Each forearm rod of a delta robot ends in a ball joint. This is the joint's inner half, fixed to an aluminium lug.

- Socket: a nylon seat of 12 mm spherical diameter, run dry. Its mouth is 10.7 mm wide and lies 2.7 mm from the ball's centre, toward the lug
- The part is put in from behind, through a 12 mm bore, and tightened from there
- Ball's centre 15 mm from the lug's face; the lug has an M5 thread 9.5 mm deep
- Swing: 35° to every side
- Load: 90 N in any direction, reversing with each move
- Plastic dust, no lubrication
- 24 a year

Assembly from behind decides the shape: everything ahead of the ball must pass the 10.7 mm mouth, and the key must work through the ball. The ball is 11.94 mm, with a 3 mm hexagon socket in its flattened crown.

The neck is 4.5 mm, so that the stud can swing 35° before it meets the mouth's edge. At its outer end it sees 90 x 8.25 / 8.9 = 83 MPa.

An 8 mm collar seats on the lug and sets the 15 mm. It also protects the thread: were it loose, the 3.9 mm relief behind it would take 90 x 16.5 / 5.8 = 256 MPa where the thread begins. The stud must therefore be screwed home and locked.

Stainless 303 turns well and doesn't rust without grease. The stud is turned in one chucking, so ball and thread share an axis, and the ball is polished to spare the nylon.

CAD program (CadQuery, mm):

```python
"""Ball stud."""

import math

import cadquery as cq

DRILL_POINT = 0.3  # a 118 degree point, in diameters
BALL_D = 11.94
BALL_CROWN = 5.5
STUD_REACH, STUD_NECK, STUD_COLLAR, STUD_COLLAR_L, STUD_THREAD, STUD_BLEND = 15, 4.5, 8, 5, 8, 1.5
STUD_KEY, STUD_KEY_DEEP = 3, 3.5  # hexagon socket in the crown
STUD_RELIEF, STUD_RELIEF_D = 1.5, 3.9


def stud_outline():
    """Radius and height along the ball stud from its thread's tip to its crown; the ball's centre is the origin."""
    tip, collar = STUD_REACH + STUD_THREAD, STUD_REACH - STUD_COLLAR_L
    ball, neck = BALL_D / 2, STUD_NECK / 2
    crown = math.sqrt(ball**2 - BALL_CROWN**2)

    # blend between ball and neck
    blend_x = neck + STUD_BLEND
    blend_z = math.sqrt((ball + STUD_BLEND) ** 2 - blend_x**2)
    touch = ball / (ball + STUD_BLEND)

    # blend between neck and the 45 degree cone under the collar
    cone = collar - (STUD_COLLAR - STUD_NECK) / 2
    run = STUD_BLEND * math.tan(math.radians(22.5))
    rise = run * math.sqrt(0.5)

    return (
        cq.Workplane("XZ")
        .moveTo(0, -BALL_CROWN)
        .lineTo(crown, -BALL_CROWN)
        .threePointArc((ball, 0), (blend_x * touch, blend_z * touch))
        .tangentArcPoint((neck, blend_z), relative=False)
        .lineTo(neck, cone - run)
        .tangentArcPoint((neck + rise, cone + rise), relative=False)
        .lineTo(STUD_COLLAR / 2, collar)
        .lineTo(STUD_COLLAR / 2, STUD_REACH)
        .lineTo(STUD_RELIEF_D / 2, STUD_REACH)
        .lineTo(STUD_RELIEF_D / 2, STUD_REACH + STUD_RELIEF)
        .lineTo(2.5, STUD_REACH + STUD_RELIEF)
        .lineTo(2.5, tip - 0.6)
        .lineTo(1.9, tip)
        .lineTo(0, tip)
        .close()
    )


drill_end = STUD_KEY_DEEP + 1.5 - BALL_CROWN  # with room for the broach's chips
key_hole = (
    cq.Workplane("XZ")
    .polyline([
        (0, -BALL_CROWN),
        (STUD_KEY / 2, -BALL_CROWN),
        (STUD_KEY / 2, drill_end),
        (0, drill_end + DRILL_POINT * STUD_KEY),
    ])
    .close()
    .revolve(360, (0, 0), (0, 1))
)
hexagon = (
    cq.Workplane("XY", origin=(0, 0, -BALL_CROWN))
    .polygon(6, STUD_KEY / math.cos(math.radians(30)))
    .extrude(STUD_KEY_DEEP)
)

stud = stud_outline().revolve(360, (0, 0), (0, 1)).cut(key_hole).cut(hexagon)

result = stud
```
